This plate carries a wafer arm on its host; the drives hang below it. Origin: the arm's axis on the underside, x right, y back, in mm.

- Host: M6 at (±64, −70) and (±64, 96); 6 mm dowels at (−40, −70) and (−40, 96). It must be levelled there.
- Bearing 32 × 7 on the axis, put in from below under a 1.6 mm wave washer. A 20 mm spindle passes up through it.
- Front plate: M3 at x −11, 4.5 and 20, y −78.
- Posts: M3 at (−17, ±20.5) and (−17, ±27.5).
- Rear plate: M4 at (−1.95, 56.05) and (30.00, 44.42); 4 mm dowels at (7.45, 52.63) and (20.60, 47.84).

A pedestal turns above, from 15.5 mm up and out to 39 mm radius. A knock puts 84 N sideways on the bearing. Keep the mass low. Clean room air; 200 a year.

The plate has to hold one bearing square and tie the hanging supports to the host. I mill it from 6061-T6, 152 × 190 × 15 mm. The 15 mm thickness leaves 0.5 mm under the turning pedestal, so the posts' screw heads must sink into the top; the others are counterbored too.

The bearing seat is reamed 8.6 mm deep from below, for the 7 mm bearing and its 1.6 mm washer. That leaves a 6.4 mm lip above for the washer to push on. The hole through the lip is 21 mm, which clears the spindle by 0.5 mm all round.

Four pockets, 12 mm deep from below, remove about 0.47 kg of the solid plate's 1.17 kg. They leave a closed 3 mm top skin and full-depth ribs to the bolts. Their 8 mm corner radii suit a stout cutter.

For levelling, an M6 thread for a jack screw goes through the plate 11 mm inboard of each host bolt. The two host dowel holes are reamed to 6.1 mm, so that the plate can tilt on these jacks: a standard 6 mm dowel measures up to 6.012 mm, and a 6.00 mm hole through all 15 mm grips it. The 0.088 mm of play lets the plate tilt by about 0.75 mm over the 128 mm between the bolts. It also lets the plate shift sideways by up to 0.1 mm until the bolts are tight.

The model, in CadQuery:

```python
"""Mounting plate."""

import math
import cadquery as cq

SKEW = -20  # the rear plate stands turned by this angle about the arm's axis
LEAD_IN = 0.3
SLIP = 0.02
CLEARANCE = {2: 2.4, 3: 3.4, 4: 4.5, 5: 5.5, 6: 6.6}
COUNTERBORE = {3: 6, 4: 8, 5: 9, 6: 11}
B6804 = (20, 32, 7, 23.8)
SPINDLE_WAVE = (31.6, 26.4, 0.4, 1.6)
PLATE_L, PLATE_T, PLATE_FRONT, PLATE_BACK = 152, 15, -82, 108
HOST_HOLES = [(x, y) for x in (-64, 64) for y in (-70, 96)]
HOST_DOWELS = [(-40, -70), (-40, 96)]  # both on the left, so that the plate goes on one way only
HOST_SLIP = 0.1  # on the host's dowels, so that the plate can tilt on its jacks
LEVELLERS = [(x - math.copysign(11, x), y) for x, y in HOST_HOLES]  # a jack beside each bolt
PLATE_POCKETS = [(-70, -26, -60, 86), (40, 70, -60, 86), (-20, 34, 66, 102), (-20, 34, -70, -36)]  # x, x, y, y
POCKET_DEPTH, POCKET_R, SPINDLE_HOLE = 12, 8, 21
FRONT_LEFT = -19
FRONT_RIGHT = 28
FRONT_Y = -75
FRONT_T = 6
FRONT_MIDDLE = (FRONT_LEFT + FRONT_RIGHT) / 2
FRONT_SCREWS = 15.5
FRONT_TOP_SCREWS = [(FRONT_MIDDLE + k * FRONT_SCREWS, FRONT_Y - FRONT_T / 2) for k in (-1, 0, 1)]
REAR_AT = (-4, 52)
REAR_SCREWS = [(REAR_AT[0] + x, REAR_AT[1]) for x in (-17, 17)]
REAR_DOWELS = [(REAR_AT[0] + x, REAR_AT[1]) for x in (-7, 7)]
POST_X = -17
POST_Y = 24
POST_SCREWS = 3.5
POST_HOLES = [(POST_X, side * (POST_Y + k * POST_SCREWS)) for k in (-1, 1) for side in (-1, 1)]


def turned(points, angle=SKEW):
    """Points turned about the arm's axis: from the rear plate's frame into this plate's, or back."""
    c, s = math.cos(math.radians(angle)), math.sin(math.radians(angle))
    return [(x * c - y * s, x * s + y * c) for x, y in points]


def ream(points, d, depth):
    """Cutters for reamed holes with a lead-in, going up from the plate's underside."""
    cutter = (
        cq.Workplane("XZ")
        .polyline([(0, 0), (d / 2 + LEAD_IN, 0), (d / 2, LEAD_IN), (d / 2, depth), (0, depth)])
        .close()
        .revolve(360, (0, 0, 0), (0, 1, 0))
        .val()
    )
    return cq.Workplane("XY").pushPoints(points).eachpoint(lambda place: cutter.moved(place))


def counterbore(body, points, d):
    """Counterbored screw holes, going down through the plate from its top."""
    return (
        body.faces(">Z")
        .workplane(origin=(0, 0, 0))
        .pushPoints(points)
        .cboreHole(CLEARANCE[d], COUNTERBORE[d], d + 0.5)
    )


plate = cq.Workplane("XY", origin=(-PLATE_L / 2, PLATE_FRONT, 0)).box(
    PLATE_L, PLATE_BACK - PLATE_FRONT, PLATE_T, centered=False
)

# lightening pockets
for x0, x1, y0, y1 in PLATE_POCKETS:
    pocket = (
        cq.Workplane("XY", origin=(x0, y0, 0))
        .box(x1 - x0, y1 - y0, POCKET_DEPTH, centered=False)
        .edges("|Z")
        .fillet(POCKET_R)
    )
    plate = plate.cut(pocket)

plate = plate.faces(">Z").workplane(origin=(0, 0, 0)).hole(SPINDLE_HOLE)
plate = plate.cut(ream([(0, 0)], B6804[1], B6804[2] + SPINDLE_WAVE[3]))  # seat of the 6804 and its wave washer
plate = counterbore(plate, HOST_HOLES, 6)
plate = plate.cut(ream(HOST_DOWELS, 6 + HOST_SLIP, PLATE_T))
plate = plate.faces(">Z").workplane(origin=(0, 0, 0)).pushPoints(LEVELLERS).hole(6)
plate = counterbore(plate, FRONT_TOP_SCREWS + POST_HOLES, 3)
plate = counterbore(plate, turned(REAR_SCREWS), 4)
plate = plate.cut(ream(turned(REAR_DOWELS), 4 + SLIP, PLATE_T))

result = plate
```
